This plate closes the top of a quadcopter's frame and serves as its payload deck. Measure from the aircraft's centre, y forward.

Four arms, at 45° to the axes, come up under it. Each has four M2.5 threads: two at 36 mm out, 8.5 mm to either side, and two at 56 mm out, 12 mm to either side. At 64 mm out each arm steps up 1.6 mm from the plate's seat, so the plate must end short of that. A rotor lifts with 8.5 N at 225 mm out, and a second plate 36 mm below shares the arm's bending. The rear left arm's four screws also hold a satellite mast on top.

About 200 g of electronics lies on top. Its main adhesive pads, 26 mm across and 9 mm deep, are centred near x 5 to 11 at y 41.5, -3, -13.5 and -41. A 12 mm strap at x 5 runs fore and aft round deck and payload, and must not wander sideways. Every gram counts. Yearly need: 20,000.

Each arm's lift gives 8.5 N × 169 mm = 1,440 N·mm at its outer screws. Over 36 mm between the plates that is only 40 N, and it acts in the plane of this one. A thin flat sheet is therefore enough: 1.6 mm FR4, drilled and routed by a board shop, with no tool to pay for.

The plate is about 110 mm across, and its four corners follow the arms. Sixteen 2.7 mm holes clear the M2.5 screws, with at least 4 mm of laminate outside each.

The sides are hollow and come in to 50 mm from the centre. The strap is shortest near the middle of that curve, so tension keeps it there.

Two windows of 28 × 18 mm at y ±27 fall between the rows of pads. With four slots at y 0 they save about 5 g.

CAD program (FreeCAD, mm):

```python
"""Top plate."""

import math
import FreeCAD as App
import Part
from FreeCAD import Vector

ARM_ANGLES = (45, 135, 225, 315)  # front right, front left, rear left, rear right
PLATE_T = 1.6
INNER_R, INNER_S = 36, 8.5
POST_R, POST_S = 56, 12
POST_HOLES = [(POST_R, s * POST_S) for s in (1, -1)]
ROOT_HOLES = [(INNER_R, s * INNER_S) for s in (1, -1)] + POST_HOLES
FRAME_HOLE_D = 2.7
TOP_CORNER, TOP_CORNER_HALF, TOP_WAIST = 63.5, 14.5, 50
TOP_WINDOW, TOP_WINDOW_Y = (28, 18), 27
TOP_SLOTS = [(22.5, 9), (38, 6)]  # x, width


def turned(points, angle):
    """Plan points turned about the aircraft's centre."""
    c, s = math.cos(math.radians(angle)), math.sin(math.radians(angle))
    return [Vector(x * c - y * s, x * s + y * c, 0) for x, y in points]


def on_arms(points):
    return [p for angle in ARM_ANGLES for p in turned(points, angle)]


def extruded(edges):
    return Part.Face(Part.Wire(edges)).extrude(Vector(0, 0, PLATE_T))


def round_corners(plate, radius):
    """Fillet the upright edges of a plate."""
    return plate.makeFillet(radius, [e for e in plate.Edges if e.BoundBox.ZLength > PLATE_T / 2])


def make_window(y):
    length, width = TOP_WINDOW
    box = Part.makeBox(length, width, PLATE_T, Vector(-length / 2, y - width / 2, 0))
    return round_corners(box, 5)


def make_slot(x, width):
    """Slot along y, 26 long overall."""
    r = width / 2
    h = 26 / 2 - r
    a, b = Vector(x + r, -h, 0), Vector(x + r, h, 0)
    c, d = Vector(x - r, h, 0), Vector(x - r, -h, 0)
    return extruded([
        Part.LineSegment(a, b).toShape(),
        Part.Arc(b, Vector(x, h + r, 0), c).toShape(),
        Part.LineSegment(c, d).toShape(),
        Part.Arc(d, Vector(x, -h - r, 0), a).toShape(),
    ])


def make_top_plate():
    corners = on_arms([(TOP_CORNER, -TOP_CORNER_HALF), (TOP_CORNER, TOP_CORNER_HALF)])
    edges = []
    for k, angle in enumerate(ARM_ANGLES):
        waist = turned([(TOP_WAIST, 0)], angle + 45)[0]
        edges.append(Part.LineSegment(corners[2 * k], corners[2 * k + 1]).toShape())
        edges.append(Part.Arc(corners[2 * k + 1], waist, corners[(2 * k + 2) % 8]).toShape())
    plate = round_corners(extruded(edges), 3)

    cutters = [make_window(y) for y in (TOP_WINDOW_Y, -TOP_WINDOW_Y)]
    for x, width in TOP_SLOTS:
        cutters += [make_slot(x, width), make_slot(-x, width)]
    cutters += [Part.makeCylinder(FRAME_HOLE_D / 2, PLATE_T, p) for p in on_arms(ROOT_HOLES)]
    return plate.cut(cutters)


result = make_top_plate()
Part.show(result)
```
